A drone's rear arm folds about this pin, and the motor's wires reach the body through it. Positions s are in mm along the axis: zero at the arm's root face, positive into the arm.

- Arm: bore of 3.96 diameter from s = 2.2 to 7.4, crossed by a slot from s = 4 to 5 for a retaining clip.
- Body: a housing with a 4.06 bore, whose inner end face lies at s = -14.3. A second clip bears on that face. Between them two cams sit on the pin, with bores of 4.04 and 4.1.
- Clips: DIN 6799 size 3.2, 0.6 thick.
- Wires: three of 0.8, in a PTFE sleeve of 2.2 outside diameter.
- Space for the pin ends at s = -17.5.
- Loads: a spring pulls on the clips with 35 N; a hard landing puts 25 N sideways on the pin at s = -13.5.
- Damp air, grease; one million a year.

The sleeve sets a 2.2 mm bore and the arm a 4 mm outside, which leaves a 0.9 mm wall. The pin is 23.5 mm long, and drilling so slender a hole a million times would be slow. It is turned from thick-walled tube in stainless 303, which cuts freely and stands damp.

The weakest place is the clip groove inside the arm, where the wall is only 0.5 mm. There a landing gives at most 25 x 17.5 = 440 N·mm on a 2.5 mm³ section, or 175 MPa, and the spring adds 35 N on 4.2 mm², or 8 MPa. Soft 303 yields at about 200 MPa, so the margin is small.

The grooves are 0.65 mm wide and placed so that one clip bears on the housing's end and the other in the arm's slot. Beyond the inner groove 1.25 mm of pin remains to back the clip. The bore is chamfered at both ends, where the sleeve enters and the wires bend.

CAD program (OpenSCAD, mm):

```openscad
// Rear pivot pin.

$fn = 96;

PIN_D = 4;
PIN_BORE = 2.2;
CAM_BASE = 2.2;
CAM_LIFT = 1.1;
CAM_RAMP = 32;
CAM_JOURNAL = 1.9;
REAR_PHASE = 14;
HINGE_SPRING_FITTED_LENGTH = 7;

// How far two cams stand apart when turned by phase out of their valleys.
function cam_rise(phase) =
    CAM_LIFT * (1 - tan(CAM_RAMP / 2 - phase) / tan(CAM_RAMP / 2)) / 2;

REAR_SPRING_S = -CAM_JOURNAL - CAM_BASE - CAM_LIFT - cam_rise(REAR_PHASE);
TUBE_FLOOR = REAR_SPRING_S - HINGE_SPRING_FITTED_LENGTH;
TUBE_END = TUBE_FLOOR - 1.6;
PIN_SEAT = 7.4;
ROOT_CLIP_S = 4;
PIN_CHAMFER = 0.3;
// DIN 6799 3.2
PIN_GROOVE_D = 3.2;
PIN_GROOVE_W = 0.65;
CLIP_T = 0.6;
REAR_GROOVES = [TUBE_END - CLIP_T, ROOT_CLIP_S - PIN_GROOVE_W + CLIP_T];
REAR_PIN_END = TUBE_END - PIN_GROOVE_W - 1.2;
BORE_CHAMFER = 0.25;

// Hollow, for the motor's wires. A clip at each end takes the spring's force.
module rear_pin() {
    r = PIN_D / 2;
    c = PIN_CHAMFER;
    bore = PIN_BORE / 2;
    b = BORE_CHAMFER;

    rotate_extrude()
        difference() {
            polygon([
                [bore, REAR_PIN_END + b],
                [bore + b, REAR_PIN_END],
                [r - c, REAR_PIN_END],
                [r, REAR_PIN_END + c],
                [r, PIN_SEAT - c],
                [r - c, PIN_SEAT],
                [bore + b, PIN_SEAT],
                [bore, PIN_SEAT - b]
            ]);
            for (groove = REAR_GROOVES)
                translate([PIN_GROOVE_D / 2, groove])
                    square([PIN_D - PIN_GROOVE_D / 2, PIN_GROOVE_W]);
        }
}

rear_pin();
```
